- Backs up a 1.2 mm steel front panel where a lifting handle is bolted on, one at each side of a welder.
- Datum: the upper M6 screw, which holds the handle.
- A second M6 bolt goes through the panel 180 mm straight below.
- The panel's side flange stands 10.8 mm outboard of the bolt line, with a 1.2 mm inside bend radius. On the welder's right, seen from the front, the cabinet's top reaches to 17 mm inboard of the bolt line, from 5 mm above the upper screw upward. Elsewhere inboard is free.
- The cabinet's skin rounds over the upper outboard corner with a 21 mm inside radius, centred 9 mm inboard of the upper screw and 2 mm below it.
- Serrated M6 nuts, 14.2 mm across, tighten against this part.
- Load: 18 N·m at the upper screw, tending to tilt it out of the panel.
- Inside the cabinet, dry. 6,000 a year, for left and right sides.

Over 180 mm the 18 N·m becomes a pair of forces of only 100 N, which thin sheet can take. The part between the bolts has to be stiff in bending, so it is an angle with one leg standing 24 mm off the panel.

In 3 mm S355 the section modulus beside the 6.6 mm hole is about 400 mm³, and the stress 18,000/400 = 45 MPa. A flat 3 mm strip of the same 24.5 mm width would have under 40 mm³ and would yield.

The standing leg is on the inboard side. Its face lies 16.5 mm from the bolts, on the right only 0.5 mm short of the cabinet's top. The play in the holes of panel and bracket adds up to 0.6 mm, so the bracket is held outboard while its nuts are tightened. Outboard the flat leg ends 8 mm from the bolts, 2.8 mm short of the panel's flange. Its upper corner clears the rounded skin by 0.75 mm, which is more than that play. The nuts sit clear of the bend.

The holes are the same distance from each end, so the bracket turned end for end serves the other side. It is laser cut, bent once and zinc plated.

The model, in FreeCAD:

```python
"""Handle bracket, as it sits on the right, seen from the front.

The origin is on the panel's back, midway between the bolts: the upper screw is at z = 90.
x points outboard, y into the cabinet and z up.
"""

import FreeCAD as App
import Part
from FreeCAD import Vector

BRACKET_T = 3
BRACKET_SPAN = 180

t, half = BRACKET_T, BRACKET_SPAN / 2


def edge_at(shape, point):
    return min(shape.Edges, key=lambda e: e.CenterOfMass.distanceToPoint(point))


# Sheet t thick, bent with an inside radius of t
z = -(half + 9)
profile = Part.makePolygon([
    Vector(-15 - t / 2, 24, z),
    Vector(-15 - t / 2, 0, z),
    Vector(8, 0, z),
    Vector(8, t, z),
    Vector(-15 + t / 2, t, z),
    Vector(-15 + t / 2, 24, z),
    Vector(-15 - t / 2, 24, z),
])
bracket = Part.Face(profile).extrude(Vector(0, 0, 2 * (half + 9)))
bracket = bracket.makeFillet(2 * t, [edge_at(bracket, Vector(-15 - t / 2, 0, 0))])
bracket = bracket.makeFillet(t, [edge_at(bracket, Vector(-15 + t / 2, t, 0))])

# Screw holes
holes = [
    Part.makeCylinder(6.6 / 2, t, Vector(0, 0, z), Vector(0, 1, 0))
    for z in (-half, half)
]

result = bracket.cut(holes)
Part.show(result)
```
